- Job: the foundation of a benchtop laboratory robot. It carries the deck, four corner posts and two emergency stops.
- Datum: centre of the plan; heights from the bench.
- Posts: outside faces at x ±374.5 and y ±279.5 mm, each 55.5 mm square with its inner corner cut off 52 mm along the diagonal, standing at height 56. Their 8.5 mm thick skirts hang outside the base's corners down to height 4. Each takes two M6 screws from below, 19.4 and 42.1 mm from its two outer faces.
- Deck: 599 x 355 x 4 mm plate at height 56, from x -342 to 257 and y -232 to 123, M5 screws at x -290 and 206, y -225 and 116.
- Feet: M10 studs at x ±350, y ±185.
- Stops: 22 mm bodies at (275, -248) and (-259, 248), for panels up to 5 mm.
- Waste drops through at (-351, -41), at least 30 x 110 mm.
- Plate locators: their M4 screws reach 0.5 mm below the deck at x -261, -111, 39 and 189, y -213.5, -112.5, -11.5 and 89.5.
- Cables: one hole of 8.5 mm under each post's groove, 32.2 mm from both outer faces; tie mounts under the skin with M3 screws at (315, -239) and (-299, 239).
- Accessories: 6 mm holes at (-283, 156), (-259, 156), (-352, -159) and (-352, -135). Guard: 4 mm holes, 12 mm deep, at x ±305, y -273.
- Load: 600 N down on one plate, 128 mm wide, as far forward as y = -163; about 60 kg on the posts.
- Mass: 25 kg at most.
- Wiped with ethanol. 150 a year.

A solid block of 749 x 559 x 52 mm would weigh 59 kg, so the base is a hollow box, open below. At 150 a year a sand casting in A356 gives the ribs without milling them out, and the mating faces are machined afterwards.

The skin is 8 mm and weighs 9 kg; rim and ribs add about 7 kg. Two ribs run each way, 6.7 mm thick at the foot and 9 mm at the skin, because the pockets have 1.5° of draft. The widest cell under a plate measures 190 mm from rib to rim at the skin. There 600 N gives 600 x 190 / 4 over 128 x 8² / 6, or 21 MPa, which is low for this alloy.

The corners step in by 8.8 mm, 0.3 mm clear of the posts' skirts. Square bosses of 24 mm hold the feet. Under each stop a 32 mm recess thins the skin to 5 mm, so that the ring nut can clamp.

The waste opening measures 33 x 122 mm, but a deck with a straight left edge covers 7.5 mm of its width. That leaves 25.5 mm, 4.5 mm too little. The rim outside the opening is only 7 mm thick, so the opening cannot move out. The deck's designer is therefore asked for a notch in that edge, 7.5 mm deep, from y -102 to 20, with inner corners of 6.5 mm radius like the opening's. With the notch, the full 33 x 122 mm is clear.

The model, in CadQuery:

```python
"""Base."""

import math
import cadquery as cq


def row(pitch, count=2, middle=0):
    return [middle + pitch * (k - (count - 1) / 2) for k in range(count)]


def grid(xs, ys):
    """A point at each x and y (one size or several)."""
    xs, ys = (v if isinstance(v, (list, tuple)) else [v] for v in (xs, ys))
    return [(x, y) for x in xs for y in ys]


WIDTH, DEPTH, CORNER_R = 749, 559, 22
BASE_Z = 4
BASE_TOP = 56
BASE_SKIN, BASE_WALL, BASE_DRAFT, RIB_X, RIB_Y = 8, 6.5, 1.5, row(220), row(140)
POST = 55.5
SKIRT = 8.5
CUTTER_R = 6.5
GROOVE_AT = 45.5
FEET = grid(row(700), row(370))
WASTE_AT, WASTE_SIZE = (-351, -41), (33, 122)
ACCESSORY_HOLES = grid(row(24, 2, -271), 156) + grid(-352, row(24, 2, -147))
GUARD_HOLES = grid(row(610), -273)
STOPS = [(275, -248), (-259, 248)]
STOP_PANEL = 5
STOP_RECESS = 32
PLACE_X = row(150, 4, -36)
PLACE_PITCH = 101
HEAD_Y = -62
PLACE_EDGES = row(PLACE_PITCH, 4, HEAD_Y)
TIE_ARM = 9
BASE_TIES = [(275 + 40, -248 + TIE_ARM), (-259 - 40, 248 - TIE_ARM)]
POST_SCREW_AT, POST_SCREW_PITCH = 43.5, 32  # along and across the corner's diagonal
POST_SCREW_GRIP = BASE_SKIN - 1
DECK_SCREWS = grid((-290, 206), (-225, 116))


def at_corners(x, y):
    """A point in each corner, this far in from the base's sides."""
    return grid(row(WIDTH - 2 * x), row(DEPTH - 2 * y))


def block(width, depth):
    return cq.Workplane("XY", origin=(0, 0, BASE_Z)).box(
        width, depth, BASE_TOP - BASE_Z, centered=(True, True, False)
    )


def holes(points, d, z0, z1):
    return cq.Workplane("XY", origin=(0, 0, z0)).pushPoints(points).circle(d / 2).extrude(z1 - z0)


def base_pockets():
    """The cast hollows between the ribs."""
    inset = 2 * (SKIRT + 5)
    plan = (
        cq.Sketch()
        .rect(WIDTH - inset, DEPTH - inset)
        .vertices()
        .chamfer(14)
        .reset()
        .push(grid(RIB_X, 0))
        .rect(BASE_WALL, WIDTH, mode="s")
        .reset()
        .push(grid(0, RIB_Y))
        .rect(2 * WIDTH, BASE_WALL, mode="s")
        .reset()
        .push(FEET)
        .rect(24, 24, mode="s")
        .reset()
        .push([WASTE_AT])
        .rect(WASTE_SIZE[0] + 2 * BASE_WALL, WASTE_SIZE[1] + 2 * BASE_WALL, mode="s")
        .reset()
    )
    return (
        cq.Workplane("XY", origin=(0, 0, BASE_Z - 3))
        .placeSketch(plan)
        .extrude(BASE_TOP - BASE_SKIN - BASE_Z + 3, taper=BASE_DRAFT)
        .edges()
        .filter(lambda e: BASE_Z <= e.Center().z <= BASE_TOP / 2)
        .fillet(8)
        .edges(">Z")
        .fillet(3)
    )


step, notch = 2 * (SKIRT + 0.3), 2 * (POST + 0.3)  # the corners step in for the posts' skirts
reliefs = at_corners(POST - 4, 4.9) + at_corners(4.9, POST - 4)
groove = GROOVE_AT / math.sqrt(2)
near = (POST_SCREW_AT - POST_SCREW_PITCH / 2) / math.sqrt(2)
far = (POST_SCREW_AT + POST_SCREW_PITCH / 2) / math.sqrt(2)
post_screws = at_corners(near, far) + at_corners(far, near)
waste = (
    cq.Workplane("XY", origin=(*WASTE_AT, BASE_Z))
    .box(*WASTE_SIZE, BASE_TOP - BASE_Z, centered=(True, True, False))
    .edges("|Z")
    .fillet(6.5)
)

base = (
    block(WIDTH - step, DEPTH - step)
    .edges("|Z")
    .fillet(CORNER_R)
    .union(block(WIDTH - notch, DEPTH))
    .union(block(WIDTH, DEPTH - notch))
    .cut(holes(reliefs, 2 * CUTTER_R, BASE_Z, BASE_TOP))  # cutter reliefs behind the skirts
    .cut(base_pockets())
    .cut(waste)
    .cut(holes(FEET, 10, BASE_Z, BASE_TOP))
    .cut(holes(FEET, 12, BASE_Z + 24, BASE_TOP))
    .cut(holes(STOPS, 22.5, BASE_TOP - BASE_SKIN, BASE_TOP))
    .cut(holes(STOPS, STOP_RECESS, BASE_TOP - BASE_SKIN - 4, BASE_TOP - STOP_PANEL))
    .cut(holes(ACCESSORY_HOLES, 6, BASE_TOP - BASE_SKIN, BASE_TOP))
    .cut(holes(GUARD_HOLES, 4, BASE_TOP - 12, BASE_TOP))
    .cut(holes(grid(PLACE_X, PLACE_EDGES), 5.5, BASE_TOP - 1.5, BASE_TOP))  # room for the locator screws' tips
    .cut(holes(at_corners(groove, groove), 8.5, BASE_TOP - BASE_SKIN, BASE_TOP))
    .cut(holes(post_screws, 6.6, BASE_TOP - POST_SCREW_GRIP, BASE_TOP))
    .cut(holes(post_screws, 11, BASE_TOP - POST_SCREW_GRIP - 45, BASE_TOP - POST_SCREW_GRIP))
    .cut(holes(DECK_SCREWS, 5, BASE_TOP - BASE_SKIN, BASE_TOP))
    .cut(holes(BASE_TIES, 3, BASE_TOP - BASE_SKIN, BASE_TOP - BASE_SKIN + 5))  # blind in the base's skin
)

result = base
```
